This is the channel of a screw conveyor section. It holds grain or sand round a 315 mm screw and also serves as the frame. We need 240 a year.

Datum: the screw's axis at the channel's outer end.
- Plates are welded to both ends, 1,984 mm apart.
- An outlet box, 345 mm wide and 500 long inside, is welded underneath, centred 402 mm from the datum.
- Lids and hoods seat 265 mm above the axis, on M8 bolts 200 mm either side, at 32 mm and every 320 mm up to 1,632.
- A cross bar seats at the same height on two bolts with 9 mm fitted shanks, 200 mm either side, at 1,952 mm. It brings in 2.1 kN sideways from the axis, 4.6 kN at starting.

The load is 75 kg of sand with pieces up to 8 mm. The screw may sway 6 mm. Our brake takes 2.2 m.

Sand pieces of 8 mm and 6 mm of sway call for more than 14 mm round the screw, so the bottom has an inside radius of 172.5 mm, 15 mm clear. Straight walls rise from it to the 265 mm seat.

I use 3 mm S235, laser-cut flat with its lid holes; the laser only marks the outlet. The brake folds the top flanges and their 18 mm lips, then the bottom is rolled. The outlet is cut out along its marks with a plasma torch after that. Were it open before, the 55 mm strips of round beside it would have no sheet beyond them to bend against, and would leave the rolls nearly flat, in the way of the box's walls. The flanges reach 225 mm from the axis, which leaves 25 mm outside each bolt's centre, and the turned-down lips stiffen the long free edges.

The outlet is cut 72 degrees to each side of the bottom. That makes it 328 mm wide inside the 345 mm box and leaves a strip of the round below the line where the box's walls are welded on.

The two fitted holes for the cross bar are drilled and reamed after welding, in a jig located on the end plate, because welding moves the sheet.

CAD program (build123d, mm):

```python
"""Trough."""

from math import cos, radians, sin
from build123d import *

SHEET = 3
THICK_PLATE = 8
CLEARANCE_HOLE = {4: 4.5, 5: 5.5, 8: 9, 10: 11, 12: 14, 14: 16, 20: 22}
SCREW_D = 315
SECTION_L = 2000
FLANGE_T = THICK_PLATE
TROUGH_L = SECTION_L - 2 * FLANGE_T
SCREW_CLEARANCE = 15
TROUGH_R = SCREW_D / 2 + SCREW_CLEARANCE
TROUGH_OUT_R = TROUGH_R + SHEET
TROUGH_RISE = 265  # from the axis to the top
TROUGH_W = 450  # over the top flanges
LIP = 18
BEND_R = 3
TOP_HOLE_X, TOP_HOLE_END, TOP_HOLE_PITCH, TOP_HOLE_COUNT = 200, 40, 320, 7
TOP_HOLES = [TOP_HOLE_END + k * TOP_HOLE_PITCH for k in range(TOP_HOLE_COUNT)]  # from the section's end
SPOUT_AT = 410  # its middle, from the section's outer end
SPOUT_L = 500
SPOUT_OPENING = 72  # degrees to each side of the trough's bottom
FITTED_D = 9

edge, under = TROUGH_W / 2, TROUGH_RISE - SHEET
reach_x, reach_y = TROUGH_W * sin(radians(SPOUT_OPENING)), TROUGH_W * cos(radians(SPOUT_OPENING))
with BuildPart() as trough:
    with BuildSketch():
        with BuildLine():
            FilletPolyline((TROUGH_R, 0), (TROUGH_R, TROUGH_RISE), (edge, TROUGH_RISE), (edge, TROUGH_RISE - LIP),
                           radius=BEND_R + SHEET)
            Line((edge, TROUGH_RISE - LIP), (edge - SHEET, TROUGH_RISE - LIP))
            FilletPolyline((edge - SHEET, TROUGH_RISE - LIP), (edge - SHEET, under), (TROUGH_OUT_R, under), (TROUGH_OUT_R, 0),
                           radius=BEND_R)
            mirror(about=Plane.YZ)
            for r in (TROUGH_R, TROUGH_OUT_R):
                ThreePointArc((-r, 0), (0, -r), (r, 0))
        make_face()
    extrude(amount=TROUGH_L, dir=(0, 0, 1))
    with BuildSketch(Plane.XY.offset(SPOUT_AT - FLANGE_T)):  # outlet
        Polygon((0, 0), (-reach_x, -reach_y), (0, -TROUGH_W), (reach_x, -reach_y), align=None)
    extrude(amount=SPOUT_L / 2, both=True, mode=Mode.SUBTRACT)
    with BuildSketch(Plane.XZ.offset(-TROUGH_RISE)):  # cover bolts
        with Locations(*[(side * TOP_HOLE_X, at - FLANGE_T) for side in (-1, 1) for at in TOP_HOLES[:-1]]):
            Circle(CLEARANCE_HOLE[8] / 2)
        with Locations(*[(side * TOP_HOLE_X, TOP_HOLES[-1] - FLANGE_T) for side in (-1, 1)]):  # reamed, for the cross bar
            Circle(FITTED_D / 2)
    extrude(amount=SHEET, mode=Mode.SUBTRACT)

result = trough.part
```
